In a touch-started vortex mixer, the drive swings 2.2° on a 0.35 mm stainless leaf spring with two arms, each 12 mm wide and centred 28 mm either side of the middle. This part holds one end of the leaf flat on its support; a mixer has one on two fixed pillars and one on the moving plate, so 16,000 are needed a year. Measured from the hinge line, each support's edge lies at 4 mm, which leaves the arms 8 mm free, its two tapped M4 holes lie at 9 mm, in line with the arms, and neighbouring parts leave room out to 15 mm and, at mid-width, 3.5 mm above the leaf; a straight 30 N press on the drive brings each arm at most 15 N, full swing adds about 40 N mm of bending per arm, and the place is indoors, under a housing.

The leaf should bend only between the two supports, so the clamp's long edge has to lie over the support's edge and stay down. One flat bar, 68 x 10 mm, covers both arms to their outer sides. With two screws it can't turn as they are tightened, as a separate clamp on each arm could, and both arms start to bend on one line. It reaches from 4 to 14 mm from the hinge line, inside the 15 mm available.

The swing's bending pries the leaf up behind the support's edge, with 40 / 5 = 8 N at each screw. A 30 N press adds up to 15 x 4 / 5 = 12 N on the pillars, 20 N in all. On the plate it pulls the leaf upward, and the clamp, tipping on its back edge, loads each screw with up to 15 x 14 / 5 = 42 N. A tightened M4 screw clamps with over 1 kN, so the edge stays down. At 1.5 mm thick, the bar is (1.5 / 0.35)³ = 79 times as stiff as the leaf, width for width. The 4.3 mm holes give an M4 screw only 0.15 mm of play a side, which keeps the edge in place.

It is stamped from galvanised DX51D, which needs no plating afterwards. Tumbling removes the burr, which would otherwise notch the leaf where it flexes.

The part in FreeCAD (millimetres):

```python
"""Hinge clamp. The origin is the middle of its underside, 9 mm from the hinge line."""

import FreeCAD as App
import Part
from FreeCAD import Vector

HINGE_X = 28
HINGE_FREE = 8
HINGE_ARM = 12
CLAMP_W, CLAMP_T, CLAMP_HOLE = 10, 1.5, 4.3
HINGE_SIZE = (2 * HINGE_X + HINGE_ARM, HINGE_FREE + 2 * CLAMP_W, 2)
CLAMP_SIZE = HINGE_SIZE[0], CLAMP_W, 1

length, width, radius = CLAMP_SIZE
clamp = Part.makeBox(length, width, CLAMP_T, Vector(-length / 2, -width / 2, 0))
corners = [e for e in clamp.Edges if e.BoundBox.ZLength > CLAMP_T / 2]
clamp = clamp.makeFillet(radius, corners)

for x in (-HINGE_X, HINGE_X):
    hole = Part.makeCylinder(CLAMP_HOLE / 2, CLAMP_T + 2, Vector(x, 0, -1))
    clamp = clamp.cut(hole)

result = clamp
Part.show(result)
```
